Hardened punch tubes close onto this piece at every squeeze, and it must not blunt them.

It sits on the jaw of a hand punch, which is 1.52 mm sheet with a 3 mm hole. Round the hole the jaw's top is flat over a width of only 4.5 mm, then falls away at both sides in a 3.8 mm radius. Underneath there is 9.1 mm between the jaw's walls. The working face must lie 4.0 mm above the jaw's flat top, square to the hole.

The largest tube edge is 4.9 mm across and may land up to 0.5 mm off centre. Full squeeze is 635 N, often with nothing between edge and face. The piece must never work loose, and it is fitted after the jaw has been hardened and plated. Annual need: 100,000.

The face has to give way before a hard edge does, so the piece is copper. It is headed from wire, and its own tail is staked under the jaw, which needs no separate fastener.

The head is 7.5 mm across. After 0.3 mm rounding its flat is 6.9 mm, so a 4.9 mm edge has 1.0 mm to spare all round, twice the stated error. At 3.3 mm thick it leaves copper to wear.

A head that wide would overhang the jaw's rounded sides, so it stands on a neck 5.5 mm across and 0.7 mm high that rests mostly on the flat. About 14.5 mm² of it bears there, and 635 N on that gives 44 MPa, which copper carries. The 3 mm stem fills the hole, and the tail is spread to 4.6 mm across and 1.2 mm high, well inside the jaw's walls.

The model, in FreeCAD:

```python
"""Anvil."""

import FreeCAD as App
import Part
from FreeCAD import Vector

SHEET = 1.52
ANVIL_HEAD = (7.5, 3.3)
ANVIL_NECK = (5.5, 0.7)
RIM_ROUND = 0.3
ANVIL_STEM = 3
ANVIL_TAIL = (4.6, 1.2)


def staked(tail, stem, *head):
    """A flat head on z = 0, a stem through the sheet below it, and the upset tail."""
    bottom = z = -SHEET - tail[1]
    discs = []
    for size, height in (tail, (stem, SHEET), *head):
        discs.append(Part.makeCylinder(size / 2, height, Vector(0, 0, z)))
        z += height
    piece = discs[0].multiFuse(discs[1:])
    # both rims of the head and the free end of the tail
    circles = [e for e in piece.Edges if isinstance(e.Curve, Part.Circle)]
    largest = max(e.Curve.Radius for e in circles)
    rims = [
        e
        for e in circles
        if abs(e.Curve.Radius - largest) < 1e-6
        or abs(e.Curve.Center.z - bottom) < 1e-6
    ]
    return piece.makeFillet(RIM_ROUND, rims)


result = staked(ANVIL_TAIL, ANVIL_STEM, ANVIL_NECK, ANVIL_HEAD)
Part.show(result)
```
